Upright at a front corner of a welded food cabinet. It carries the front ends of two shelves, and the front panel and inner liner are screwed to it. Heights are from its lower end.

- It stands on a sill 25.4 wide and ends under a head rail 729.55 higher.
- The front panel's back and the liner's front are 25.4 apart; both lie flat on the post.
- Front panel: M5 screws on the post's centre line at 65.6, 235.6, 405.6 and 575.6.
- Liner: M4 screws on the rear centre line at 150.6, 387.6 and 645.6.
- Shelf brackets are welded to the rear face, tops at 251.2 and 477.2. Each may carry 100 N, 19 behind that face.
- Panels come off for service, so threads must last.
- The two posts are interchangeable; 300 a year.

The gap between panel and liner sets the depth at 25.4, and a square tube of that size also covers the sill's width. It is sawn from 6063-T6, which welds well and comes in this section.

The shelves hardly load it. Both brackets together give 200 N × 31.7 = 6.3 N m, or about 6 MPa at a screw hole. The 2.1 wall is there for the threads. It is too thin to tap for screws that come out at every service, so each hole takes a steel rivet nut. The holes are countersunk 1 mm, which leaves 1.1 of wall beneath and lets the panels lie flat over the nuts.

The M5 holes are 7 across and the M4 holes 6, on opposite faces. They are drilled in a jig after the frame is welded, because heat would pull holes made earlier out of line with the panels.

The part in CadQuery (millimetres):

```python
"""Front post."""

import cadquery as cq

RIVET_HOLE = {4: 6, 5: 7}
RIVET_HEAD = 1
SILL_Z = 439.5
ROOF_Z = 1238.9
TUBE, TUBE_H, TUBE_WALL = 25.4, 34.925, 2.1
SILL_TOP = SILL_Z + TUBE_H
HEAD_Z = ROOF_Z - TUBE_H
PANEL_SCREW_Z, PANEL_SCREW_PITCH, PANEL_SCREW_ROWS = 540, 170, 5
LINER_SCREW_ZS = (625, 862, 1120)


def rivet_holes(body, d, points, plane):
    """Countersunk holes through one wall of a tube, for flush rivet nuts."""
    hole = RIVET_HOLE[d]
    return body.copyWorkplane(plane).pushPoints(points).cskHole(hole, hole + 2 * RIVET_HEAD, 90, depth=TUBE / 2)


panel_zs = [PANEL_SCREW_Z + k * PANEL_SCREW_PITCH for k in range(PANEL_SCREW_ROWS)]
inner_holes = LINER_SCREW_ZS

front = cq.Workplane("XZ", origin=(0, -TUBE / 2, 0))
rear = cq.Workplane("ZX", origin=(0, TUBE / 2, 0))

upright = (
    cq.Workplane("XY")
    .rect(TUBE, TUBE)
    .rect(TUBE - 2 * TUBE_WALL, TUBE - 2 * TUBE_WALL)
    .extrude(HEAD_Z - SILL_TOP)
)
upright = rivet_holes(upright, 5, [(0, z - SILL_TOP) for z in panel_zs if z < HEAD_Z], front)
upright = rivet_holes(upright, 4, [(z - SILL_TOP, 0) for z in inner_holes], rear)

result = upright
```
